As a machine column travels 12 m at 20 m/min, something must take the moving end of its cable drag chain along; one is needed per machine, 12 a year. Taking as datum the underside of a deck joist, 60 mm wide, with corners rounded to a radius of 16 mm, and lying across the travel, the floor of the tray that holds the chain's end lies 355 mm below it and is 330 mm wide across the travel. Chain, cables and hoses pull on the tray with up to about 1 kN (estimate), either way along the travel, and the place is dark, oily and hard to reach.

A short post between joist and tray is all this takes. It is a piece of hollow section 60 x 120 x 4 mm in S235, 360 mm long: the 355 mm between them, and 5 mm by which two of its walls reach further up.

The 60 mm side matches the joist's width, so the post's 120 mm walls stand right under the joist's. A square end couldn't be welded there: under the joist's rounded corners it would leave a gap of 5 mm at these walls' inner faces and 16 mm at their outer ones. So the two 60 mm walls are cut back by 5 mm at the upper end, in a notch 52 mm wide. They meet the joist's flat underside, while the 120 mm walls come within 0.5 mm of the corners, and the groove outside them is filled with weld. Since these walls stand 5 mm past the joist's underside, the post is lifted into place from below. The 120 mm side lies across the travel and steadies the 330 mm wide tray against tipping.

The chain therefore bends the post about its weaker axis, with 1 kN x 0.355 m = 355 N m. The section modulus that way is about 27 cm3, so the stress is 13 N/mm2. In the top 5 mm the 120 mm walls alone have 24 cm3, which makes it 15 N/mm2. That leaves plenty for jerks when the column starts and stops.

Both ends are welded, since a screw that worked loose here would hardly be noticed. The post has no holes and is painted with its weldment.

The part in build123d (millimetres):

```python
"""Chain driver. z = 0 is the joist's underside, z points down to the tray, and x lies along the travel."""

import math
from build123d import *

X, Y, Z = Vector(1, 0, 0), Vector(0, 1, 0), Vector(0, 0, 1)
ADD = Mode.ADD
CUT = Mode.SUBTRACT
HERE = Location()


def about(middle, size):
    return middle - size / 2, middle + size / 2


SLIDE_TOP = 1100
X_CHAIN_H = 84
X_CHAIN_R = 400
CHAIN_TROUGH_T = 8
DECK_BEAM = (100, 150, 12.5)
JOIST = (60, 120, 4)
JOIST_Z = SLIDE_TOP + DECK_BEAM[1]
TRAY_T = 2
CORNER_REACH = 5  # of the 120 walls above the joist's underside: its corners, of radius 16, are 5.4 up at their inner faces


def outline(corners):
    """A face from corners (u, v) or (u, v, radius)."""
    points, edges, ends = [Vector(c[0], c[1]) for c in corners], [], []
    for k, (point, corner) in enumerate(zip(points, corners)):
        radius = corner[2] if len(corner) > 2 else 0
        back, on = (points[k - 1] - point).normalized(), (points[(k + 1) % len(points)] - point).normalized()
        half = math.radians(back.get_angle(on)) / 2
        reach = radius / math.tan(half)
        ends.append((point + back * reach, point + on * reach))
        if radius:
            edges.append(Edge.make_three_point_arc(ends[-1][0], point + (back + on).normalized() * (radius / math.sin(half) - radius), ends[-1][1]))
    edges += [Edge.make_line(ends[k - 1][1], ends[k][0]) for k in range(len(ends)) if (ends[k - 1][1] - ends[k][0]).length > 1e-6]
    return Face(Wire(edges))


def prisms(axis, sections, span, mode=ADD):
    """Outlines drawn out along an axis; their corners are (y, z), (x, z) or (x, y)."""
    plane, way = {"x": (Plane.YZ, X), "y": (Plane.XZ, Y), "z": (Plane.XY, Z)}[axis]
    extrude([Pos(way * min(span)) * (plane * outline(corners)) for corners in sections], abs(span[1] - span[0]), dir=way, mode=mode)


def prism(axis, corners, span, mode=ADD):
    prisms(axis, [corners], span, mode)


def rounded(u, v, radius):
    """Corners of a rectangle between the limits u and v."""
    return [(u[0], v[0], radius), (u[1], v[0], radius), (u[1], v[1], radius), (u[0], v[1], radius)]


def box_tube(width, height, wall, length):
    """Rectangular hollow section along z, from z = 0."""
    prism("z", rounded(about(0, width), about(0, height), 2 * wall), (0, length))
    prism("z", rounded(about(0, width - 2 * wall), about(0, height - 2 * wall), wall), (0, length), CUT)


section = JOIST
length = JOIST_Z - CHAIN_TROUGH_T - 2 * X_CHAIN_R - X_CHAIN_H - 1 - TRAY_T
place = HERE
tapped = ()
cleared = ()
sunk = ()
width, height, wall = section

with BuildPart() as tube:
    box_tube(*section, length)
    prism("z", rounded(about(0, width), about(0, height), 2 * wall), (-CORNER_REACH, 0))
    prism("z", rounded(about(0, width - 2 * wall), about(0, 2 * height), 0), (-CORNER_REACH, 0), CUT)  # the notch takes the joist's flat underside
    for bolts in tapped:
        bolts.at(place.inverse()).tap()
    for bolts in cleared:
        bolts.at(place.inverse()).clear()
    for bolts in sunk:
        bolts.at(place.inverse()).clear(max(section))

result = tube.part
```
